It hangs a gripper from a robot's wrist and takes the rod that sets the gripper's pitch. Origin: midway along the servo's ears, at half their thickness; x forward, z up.
- Wrist pivot at (0, 4) and rod pivot at (12, 22). Both are M3 screws that enter from outside and must hold in this piece; forearm and rod turn on them, 0.05 mm off its outer face.
- It is clamped on edge between two 3 mm plates, 2.5 mm apart like the ears. Each has a notch in its edge at x = 0, 9.2 mm wide and 2.8 mm deep, so that this piece's outer face stands 0.2 mm proud of the plates.
- The clamp screws' shanks, 3 mm thick, stand at x = ±14.5 and partly in this piece's plane; their heads are 5.6 mm across.
- Pressing the fingers on the floor puts up to 130 N mm on the rod's arm.
- One piece. Indoors.

All its features lie in one upright plane, so this is a 3 mm acrylic profile, laser-cut, with both pivot holes drilled and tapped M3. The screws are not tightened against these short threads. They need a locking patch and are eased back so that the links turn.

A 9 mm block fills the notches of both plates and ends flush under the lower one. Above, it rounds into an eye with 3 mm of material round the wrist hole.

Two arms, 2.5 mm thick and 25.5 over all, lie between the plates. They reach about 1 mm under the clamp screws' heads, so the plates are propped there and do not bend, and they stop 0.25 mm short of the shanks. Their thickness has to match the real ears, so I measure those before cutting.

The horn to the rod's pivot is 7 mm wide: 130 N mm on 3 x 7² / 6 = 24.5 mm³ is about 5 MPa. It ends in an eye 8 mm across.

CAD program (build123d, mm):

```python
"""Right mount. Its horn takes the front rod.

It is drawn lying flat: y here is the brief's z (up), and z runs from the inner face at 0 to the outer face.
"""

from math import atan2, degrees
from build123d import *

SHEET = 3  # acrylic, for the chassis and the arm
M3 = 3
EAR_THICK = 2.5
BAR_W = 8
FRONT_PIVOT = Vector(12, 18)
MOUNT_BLOCK = 9
MOUNT_ARMS = 25.5  # they reach under the clamp screws' heads and nuts, and are cut to the thickness of the servo's ears as measured, within 0.05
WRIST_RISE = 4  # the gripper hangs this far under the wrist pivot, and its jaws under a nut and washer each, so that they reach low litter
GRIP_PLATE_Z = -EAR_THICK / 2 - SHEET


def heading(way):
    return degrees(atan2(way.Y, way.X))


def holes(diameter, *points):
    with Locations(*points):
        Circle(diameter / 2, mode=Mode.SUBTRACT)


def bar(start, end, width):
    SlotCenterPoint(((start + end) / 2, 0), (end, 0), width)


def mount_cross():
    """A block with an eye for the wrist pivot, and two arms that are clamped beside the servo's ears."""
    with Locations((0, GRIP_PLATE_Z)):
        Rectangle(MOUNT_BLOCK, WRIST_RISE - GRIP_PLATE_Z, align=(Align.CENTER, Align.MIN))
    with Locations((0, WRIST_RISE)):
        Circle(MOUNT_BLOCK / 2)
    Rectangle(MOUNT_ARMS, EAR_THICK)


wrist = Vector(0, WRIST_RISE)
with BuildPart() as mount:
    with BuildSketch():
        mount_cross()
        with Locations(Location(wrist, heading(FRONT_PIVOT))):
            bar(0, FRONT_PIVOT.length, BAR_W - 1)
        with Locations(wrist + FRONT_PIVOT):
            Circle(BAR_W / 2)
        holes(M3, wrist, wrist + FRONT_PIVOT)
    extrude(amount=SHEET)

result = mount.part
```
